At a robot's hip and ankle, a swinging yoke needs a fixed pivot in front of a servo. Measured forward from the servo's own axis, the servo's wall lies at 12.3 mm and its front row of M2 flange nuts at 13.5 mm, in two flanges that reach 16 mm forward and lie 32 mm apart over their faces. The first three of the row's four holes lie 6.5, 14.5 and 22.5 mm to one side of the pivot axis. An M3 by 12 screw on that axis clamps a bush 5.4 mm long against a face at 19.8 mm, while the yoke's arm sweeps past at 21 mm and its washer, 14 mm across, at 20 mm. With the robot on one foot and its weight on the toes, the pivot carries 23 N across the screw. Make 12,000 a year.

The pivot lies beside the row of flange holes, so a channel on the flanges carries a round boss that overhangs its base. PC, injection moulded, with two slides for the ears.

The base is 2.2 mm thick, and its outer face lies 2.5 mm inside the yoke's sweep. Only the boss stands proud, by 1.3 mm, to meet the bush.

The screw needs a steel thread, but no spanner fits behind the bracket. An M3 nut therefore lies in a hexagonal trap 3 mm deep. The boss ends 0.5 mm from the servo's wall, so the nut can't fall out once the bracket is on. Under the nut are 4 mm of plastic. Past the bush the screw has 6.6 mm left: it fills the nut and stops 0.9 mm short of the servo.

The part in CadQuery (millimetres):

```python
"""Pivot bracket. Lies on the front of a pitch servo and carries the pivot of the roll axis.

z runs back toward the servo from the base's outer face, which lies 18.5 mm in front of the servo's axis.
y = 0 lies at the middle one of each ear's three holes, and the pivot at y = 14.5.
"""

import math
import cadquery as cq

WALL = 2.2
DRAFT = 0.6
SLOPE = math.tan(math.radians(DRAFT))
GRID = 8  # pitch of the flange holes, and of the holes in the base
M2_HOLE = 2.3
M3_HOLE, M3_TRAP = 3.2, 5.65  # for ISO 7045 and ISO 4032 M3
SERVO_HALF = 16
ROW_X = 13.5
ROW_START = 6.5
ROW = [ROW_START + k * GRID for k in range(4)]
NARROW = 25
PIVOT_REACH = 18.5
PIVOT_FACE = 19.8
PIVOT_NUT_SEAT, PIVOT_TRAP_DEPTH = 15.8, 3  # the servo's wall closes the trap


def both_halves(half):
    return [*half, *[(-u, v) for u, v in reversed(half)]]


def ear_inside(ear_z, z):
    """Half the channel's width at height z: the drafted ears meet the flanges just under their holes."""
    return SERVO_HALF + (z - ear_z + 2.5) * SLOPE


def bracket_blank(ears, ear_z, ear_r, bevel):
    out, top = SERVO_HALF + WALL, ear_z + ear_r
    spots = [(y, ear_z) for y in ears]
    side = both_halves([(NARROW / 2, 0), (NARROW / 2 - ear_z * SLOPE, ear_z - 1.5), (GRID + ear_r - 0.5, ear_z + 0.5)])
    envelope = both_halves([(out - bevel, 0), (out, bevel), (out, top)])
    gusset = max(bevel - 1.5, 0.2)
    root = ear_inside(ear_z, WALL + gusset)
    channel = both_halves([(root - gusset, WALL), (root, WALL + gusset), (ear_inside(ear_z, top + 1), top + 1)])

    blank = cq.Workplane("YZ").polyline(side).close().extrude(out, both=True)
    for spot in spots:
        blank = blank.union(cq.Workplane("YZ").moveTo(*spot).circle(ear_r).extrude(out, both=True))
    return (
        blank
        .intersect(cq.Workplane("XZ").polyline(envelope).close().extrude(NARROW, both=True))
        .cut(cq.Workplane("XZ").polyline(channel).close().extrude(NARROW, both=True))
        .cut(cq.Workplane("YZ").pushPoints(spots).circle(M2_HOLE / 2).extrude(out, both=True))
    )


pivot, seat = (0, ROW[1]), PIVOT_REACH - PIVOT_NUT_SEAT
face, rim = PIVOT_REACH - PIVOT_FACE, seat + PIVOT_TRAP_DEPTH

# Bosses on both sides of the pivot's disc, narrowing by the draft angle.
pivot_boss = (
    cq.Workplane("XZ", origin=(*pivot, 0))
    .polyline([
        (0, face),
        (15 / 2 + face * math.tan(math.radians(10)), face),
        (15 / 2, 0),
        (19 / 2, 0),
        (19 / 2, WALL),
        (10 / 2, WALL),
        (10 / 2 - (rim - WALL) * math.tan(math.radians(2)), rim),
        (0, rim),
    ])
    .close()
    .revolve(360, (0, 0), (0, 1))
)
pivot_hole = cq.Workplane("XY", origin=(*pivot, -2)).circle(M3_HOLE / 2).extrude(seat + 2)
nut_trap = (
    cq.Workplane("XY", origin=(*pivot, seat))
    .polygon(6, M3_TRAP / math.cos(math.radians(30)))
    .extrude(PIVOT_TRAP_DEPTH)
)
window = cq.Workplane("XY").rect(10, 6).extrude(WALL).edges("|Z").fillet(0.8)
base_holes = (
    cq.Workplane("XY")
    .pushPoints([(-GRID, 0), (GRID, 0), (-GRID, -GRID), (0, -GRID), (GRID, -GRID)])
    .circle(M2_HOLE / 2)
    .extrude(WALL)
)

result = (
    bracket_blank((-GRID, 0, GRID), PIVOT_REACH - ROW_X, 3, 1.5)
    .union(pivot_boss)
    .cut(pivot_hole)
    .cut(nut_trap)
    .cut(window)
    .cut(base_holes)
)
```
